A bench stand uses eight of these hand screws, 800,000 a year, all alike, in three kinds of place. In four, the screw passes two plates with 4.3 mm holes; from the underside of its head these and their gap take 9.4 mm, a washer floor 0.6 mm and an M4 nut 3.2 mm. There it carries 470 N, and fingers hold its head while the nut is turned. In the other four it runs in 3 to 3.5 mm of M4 thread, and its tip presses on a steel bar or a clip's tail with 440 N. For that, fingers must put 0.3 N m into the head without a tool. Sweat and flux must not make it rust.

At 800,000 a year, cold heading with a rolled thread wastes almost no metal, so the screw is C10C heading steel, nickel plated.

The longest stack sets the shank: 9.4 + 0.6 + 3.2 = 13.2 mm, so 13.5 mm fills the nut and stands just proud. The thread stops 1 mm short of the head. At 470 N the M4 thread's stress area of 8.8 mm² carries 54 MPa.

The head starts as a round slug and is pinched into a flat paddle, 11 mm wide and 2.2 mm thick. At 0.3 N m each edge needs 300 / 11 = 27 N from the fingers. Four grooves on each face, 0.15 mm deep, give grip and are shallow enough to coin in the pinching stroke. The paddle's underside is 6 mm wide, so it bridges the 4.3 mm hole and bears on the plate at both sides. A short cone blends the shank into the paddle.

The part in CadQuery (millimetres):

```python
"""Thumbscrew. It leaves the header with a round slug on its shank, which ribbed dies pinch flat."""

import cadquery as cq

THREAD_D = 4
SHANK_L = 13.5
PADDLE_D, PADDLE_T, PADDLE_Z, PADDLE_R, TAPER_L = 11, 2.2, 4.6, 0.4, 2.3
GROOVES, GROOVE_Z, GROOVE_PITCH, GROOVE_R, GROOVE_DEPTH = 4, 5.6, 1.8, 0.3, 0.15
EDGE = 0.3

paddle = (
    cq.Workplane("XZ", origin=(0, 0, PADDLE_Z))
    .circle(PADDLE_D / 2)
    .extrude(PADDLE_T / 2, both=True)
    .edges("%CIRCLE")
    .fillet(PADDLE_R)
    .intersect(
        cq.Workplane("XY").box(2 * PADDLE_D, 2 * PADDLE_T, 2 * PADDLE_D, centered=(True, True, False))
    )
)

grooves = (
    cq.Workplane("YZ", origin=(0, 0, GROOVE_Z))
    .rarray(PADDLE_T + 2 * (GROOVE_R - GROOVE_DEPTH), GROOVE_PITCH, 2, GROOVES)
    .circle(GROOVE_R)
    .extrude(PADDLE_D, both=True)
)

shank = (
    cq.Workplane("XZ")
    .polyline([
        (0, -SHANK_L),
        (THREAD_D / 2 - EDGE, -SHANK_L),
        (THREAD_D / 2, -SHANK_L + EDGE),
        (THREAD_D / 2, 0),
        (PADDLE_T / 2 - 0.1, TAPER_L),
        (0, TAPER_L),
    ])
    .close()
    .revolve(360, (0, 0, 0), (0, 1, 0))
)

result = paddle.cut(grooves).union(shank)
```
